The lid closes the electronics end of a robot joint, and people may bump into it. Heights are from the joint's centre, along its barrel.

The barrel is 151 mm across. Its rim slopes by 18°, at 55.5 mm on the axis and highest at 0°. A foam ring 3 mm thick and 3.2 mm wide lies on the rim and seals when squeezed to 2 mm. Six M3 spacers end at 78.6 mm, on a radius of 66 mm, at 30°, 90° and so on; button-head screws M3 × 6 hold the lid on them at 0.4 N m. Wire loops inside rise to about 84 mm, up to 55 mm from the axis.

The joint must meet IP54 from 0 to 50 °C. The lid comes off at every repair, so it has to survive many openings and need one hex key. No screw head may stand out. Volume: 10,000 a year.

At 10,000 a year a mould pays, and PC-ABS takes knocks without shattering. The shell is 2.2 mm thick throughout its dome, with 1° of draft on its side.

The spacers set the height, so the screws never crush the foam: the lid's seat stops 2 mm above the sloping rim. A skirt hangs 1.5 mm below the rim outside the barrel, with 0.6 mm of play, and sheds splashes before they reach the foam.

Each screw sits at the bottom of a 7 mm wide pocket, on a 2.2 mm floor with a 3.4 mm hole. The pockets open upwards and outwards, so they are formed in the mould's opening direction without slides, and a key reaches them directly.

The dome rises to 97 mm. That gives room for a 14 mm radius round its top edge, the place that meets an arm or shoulder first, and clears the wire loops. The top is crowned by 2 mm, so it does not look sunken after moulding.

The part in CadQuery (millimetres):

```python
"""Large lid."""

import math
import cadquery as cq

CLEARANCE = 3.4  # M3
RIM_SLOPE = 18
LID_DRAFT = 1
RUN_GAP = 0.5
LID_WALL, SKIRT_PLAY, SKIRT_WALL, SKIRT_DROP, BEAD_TOP, SCREW_POCKET = 2.2, 0.6, 1.5, 1.5, 4.5, 7
GASKET_GAP = 2
SHEET = 1.52
BRAKE_RISE = 9.5
RING_H = 4
READER_H = 4
READ_GAP = 0.5  # the readers take 0.1 to 1; the shoulders that the rings sit on stray by 0.3, and the faced posts by 0.05
BOARD_T = 1.6
BOARD_STANDOFF = 12

# The origin is where the joint's axes cross; z runs to the lid, x out of the side port.
r = 151 / 2  # barrel
end = 81  # origin to the barrel's output end
rim = 55.5  # height of the sloping rim on the axis
top = 97
lid_edge = 14
crown = 2
post_r = 66
posts = 6  # lid screws, the first at 30 degrees
stack = (14, 28, 4, 5)  # thicknesses: circular spline, crossed roller bearing, hat, gear cover
pilot = 3.5  # depth of the circular spline's seat beyond the barrel's end
stator_h, end_winding = 25, 6.5
lid_standoff = 35

z_seat = -end - pilot + RUN_GAP + sum(stack)
z_stator_top = z_seat + 1.5 + end_winding + stator_h
z_brake = z_stator_top + end_winding - 2.5 + BRAKE_RISE
z_ring = z_brake + 6.5
z_plate = z_ring + RING_H + READ_GAP + READER_H
z_board = z_plate + SHEET + BOARD_STANDOFF
z_lid_seat = z_board + BOARD_T + lid_standoff


def tan(degrees):
    return math.tan(math.radians(degrees))


def rim_plane(lift=0):
    return cq.Plane(origin=(0, 0, rim + lift), xDir=(1, 0, tan(RIM_SLOPE)), normal=(-tan(RIM_SLOPE), 0, 1))


def rim_outline(radius, lift):
    """Where the sloping rim cuts a barrel of the given radius."""
    return cq.Workplane(rim_plane(lift)).ellipse(radius / math.cos(math.radians(RIM_SLOPE)), radius).val()


def rim_loft(rows):
    return cq.Workplane(obj=cq.Solid.makeLoft([rim_outline(radius, lift) for radius, lift in rows], True))


def dome(inset):
    """A lid's crowned dome above the rim, inset from its skin."""
    low = rim - r * tan(RIM_SLOPE) - 4
    outer, shoulder = r + 0.1 - inset, top - crown - inset
    upper = outer - (shoulder - low) * tan(LID_DRAFT)
    edge_r = lid_edge - inset

    # the crown's arc is centred on the axis
    crown_r = (upper**2 + crown**2) / (2 * crown)
    crown_z = top - inset - crown_r

    # the rounded edge touches the drafted side and the crown
    cos, sin = math.cos(math.radians(LID_DRAFT)), math.sin(math.radians(LID_DRAFT))
    across = outer * cos + (low - crown_z) * sin - edge_r
    along = math.sqrt((crown_r - edge_r) ** 2 - across**2)
    edge_x = across * cos - along * sin
    edge_z = crown_z + across * sin + along * cos
    reach = crown_r / (crown_r - edge_r)

    above_rim = cq.Workplane(rim_plane()).rect(400, 400).extrude(200)
    return (
        cq.Workplane("XZ")
        .moveTo(0, low)
        .lineTo(outer, low)
        .lineTo(edge_x + edge_r * cos, edge_z + edge_r * sin)
        .tangentArcPoint((edge_x * reach, crown_z + (edge_z - crown_z) * reach), relative=False)
        .tangentArcPoint((0, top - inset), relative=False)
        .close()
        .revolve(360, (0, 0, 0), (0, 1, 0))
        .intersect(above_rim)
    )


def screw_pockets(width, z):
    return (
        cq.Workplane("XY", origin=(0, 0, z))
        .polarArray(post_r + 8, 30, 360, posts)
        .slot2D(16 + width, width)
        .extrude(top - z_lid_seat, taper=-3)
    )


def lid_skin():
    bead = r + SKIRT_PLAY + SKIRT_WALL
    rows = [(bead + 0.1, -SKIRT_DROP), (bead, 1.8), (bead - 0.4, 2.9), (bead - 1.3, 3.7), (r - 2, BEAD_TOP)]
    return dome(0).union(rim_loft(rows)).cut(screw_pockets(SCREW_POCKET, z_lid_seat + LID_WALL))


def lid_hollow():
    seat = GASKET_GAP / math.cos(math.radians(RIM_SLOPE))
    rows = [(r + SKIRT_PLAY + 0.2, -SKIRT_DROP - 1), (r + SKIRT_PLAY, seat)]
    return dome(LID_WALL).cut(screw_pockets(SCREW_POCKET + 3.6, z_lid_seat)).union(rim_loft(rows))


screw_holes = (
    cq.Workplane("XY", origin=(0, 0, z_lid_seat))
    .polarArray(post_r, 30, 360, posts)
    .circle(CLEARANCE / 2)
    .extrude(LID_WALL)
)

result = lid_skin().cut(lid_hollow()).cut(screw_holes)
```
